This cover closes the top of a bench hardness tester's frame, where its weights go in.

Datum: the weight shaft's axis; x to the right, y to the back.
- The opening spans x ±86 and y -59 to 183 mm.
- Round it lies a recess 4 mm deep: x ±93.3, rear edge at y 191.3, front edge at y -66.8 at the sides and -68.8 in the middle. Its corners have radii of 10.3 in front and 6.3 behind. The cover ends flush with the frame.
- M5 threads, 11 deep, lie at x ±84, y -33 and 172, in four lugs 16 mm wide that reach into the opening to x ±77, level with the recess's floor.
- A camera tube 26 mm across stands at (0, -55) and mustn't be touched. A cap 32 mm across sits on it, 0.5 mm above the frame's top.
- Moving parts rise to 0.5 mm below the recess's floor. A hand leaning with 100 N mustn't press the cover onto them.
- Indoor lab; 400 a year.

The cover has to stay stiff over a wide opening and let a tube through close to its front edge.

It is 4 mm aluminium plate, laser cut, which needs no tools at 400 a year. Under 100 N in the middle of the 172 x 242 opening it sinks about 0.162 x 100 x 172²/(69,000 x 4³) = 0.11 mm, well within the 0.5 mm available. The outline leaves 0.3 mm to the recess all round.

The tube's hole is 27 mm, so 0.5 mm stays free on every side. It just reaches the front edge, where it would leave two knife-thin points. A slot 14 mm wide cuts these away, and its corners, 15.1 mm from the tube's axis, still lie under the 16 mm radius of the cap.

The rear screws are countersunk, and their cones centre the cover. The front pair has 5.5 mm holes, which take up errors of position. The plate is painted white.

CAD program (OpenSCAD, mm):

```openscad
// Top cover.

$fn = 96;

COVER_T = 4;
COVER_HALF = 93;
COVER_FRONT = -68.5;
COVER_END = 191;
COVER_BOW = 2;
COVER_CORNERS = [10, 6];  // fore and aft radii
COVER_CHAMFER = 0.4;
COVER_SCREWS = [for (y = [-33, 172], s = [-1, 1]) [s * 84, y]];  // the rear pair is countersunk
PORT_Y = -55;
PORT_THROAT = 14;
CAMERA_TUBE_D = 26;
PORT_HOLE = CAMERA_TUBE_D + 1;
SCREW_D = 5;
SCREW_CLEARANCE = 5.5;
eps = 0.01;

// The cover's outline, with its bowed front, drawn in by inset.
module outline(inset = 0) {
    fore = COVER_CORNERS[0];
    aft = COVER_CORNERS[1];
    slope = COVER_BOW / COVER_HALF;
    stretch = sqrt(1 + slope * slope);  // distance along y per distance square to the front edge
    fore_x = COVER_HALF - fore;

    hull() {
        translate([0, COVER_FRONT + inset * stretch])
            polygon([[0, 0], [1, 1], [-1, 1]]);
        for (s = [-1, 1]) {
            translate([s * fore_x, COVER_FRONT + slope * fore_x + fore * stretch])
                circle(r = fore - inset);
            translate([s * (COVER_HALF - aft), COVER_END - aft])
                circle(r = aft - inset);
        }
    }
}

module plate() {
    hull() {
        linear_extrude(COVER_T - COVER_CHAMFER)
            outline();
        translate([0, 0, COVER_T - eps])
            linear_extrude(eps)
                outline(COVER_CHAMFER);
    }
}

module drill(d) {
    translate([0, 0, -eps])
        cylinder(d = d, h = COVER_T + 2 * eps);
}

module countersink(d) {
    depth = 1.12 * d;
    translate([0, 0, COVER_T - depth])
        cylinder(r1 = 0, r2 = depth + eps, h = depth + eps);
}

difference() {
    plate();

    for (p = COVER_SCREWS)
        translate(p)
            drill(SCREW_CLEARANCE);
    for (i = [2, 3])
        translate(COVER_SCREWS[i])
            countersink(SCREW_D);

    translate([0, PORT_Y])
        drill(PORT_HOLE);
    // under the port's cap
    translate([-PORT_THROAT / 2, COVER_FRONT - eps, -eps])
        cube([PORT_THROAT, PORT_Y - COVER_FRONT + eps, COVER_T + 2 * eps]);
}
```
